- Closes a small electrical box on the back of a post: 24 V inside, learners' hands outside.
- Datum: centre of the box on the post's rear face; x across, z up, y away from the post.
- The chassis already forms the back, top and bottom. It is 66 wide and 104 tall.
- Its lips face outward at y 44.5, with M3 threads at x ±20, z ±43. They are 62 wide, so their ends stay clear of the cover's corners.
- The two sides and the outer face are open and need closing.
- The cover must come off with four screws, and must not rub on the post.
- At most 75 wide and 50 deep.
- 200 a year.

Three open sides make a U, so one laser-cut blank with two bends closes the box without welding or a press tool. I use 5052-H32, which bends well, in 1.52 mm sheet with an inside radius of 1.6.

The cover is 70 wide outside. That leaves about 0.5 mm on each side of the chassis, so it slides on without being forced. It is 104 tall, level with the chassis, and 46 deep, so the outer face rests on the lips. The side edges stop 0.5 mm short of the post.

Bends scatter, and a tight hole would then miss its thread. The four holes are therefore 3.7 mm for M3 screws, and button heads 5.7 across still cover them. A black powder coat finishes the outside.

The part in FreeCAD (millimetres):

```python
"""Box cover."""

import FreeCAD as App
import Part
from FreeCAD import Vector

BOX_W = 70
BOX_D = 46
BOX_H = 104
SHEET_T = 1.52
BEND_R = 1.6
COVER_GAP = 0.5
LOOSE_HOLE = 3.7
COVER_SCREWS = [(x, z) for z in (-43, 43) for x in (-20, 20)]
EY = Vector(0, 1, 0)


def rounded_block(width, y_min, y_max, height, radius):
    """A block centred on x and z, with its two long edges at y_max rounded."""
    block = Part.makeBox(width, y_max - y_min, height, Vector(-width / 2, y_min, -height / 2))
    edges = [
        e for e in block.Edges
        if abs(e.CenterOfMass.z) < 0.01 and abs(e.CenterOfMass.y - y_max) < 0.01
    ]
    return block.makeFillet(radius, edges)


outside = rounded_block(BOX_W, COVER_GAP, BOX_D, BOX_H, BEND_R + SHEET_T)
inside = rounded_block(BOX_W - 2 * SHEET_T, COVER_GAP - 1, BOX_D - SHEET_T, BOX_H + 2, BEND_R)
part = outside.cut(inside)

for x, z in COVER_SCREWS:
    hole = Part.makeCylinder(LOOSE_HOLE / 2, 3 * SHEET_T, Vector(x, BOX_D - 2 * SHEET_T, z), EY)
    part = part.cut(hole)

result = part
Part.show(result)
```
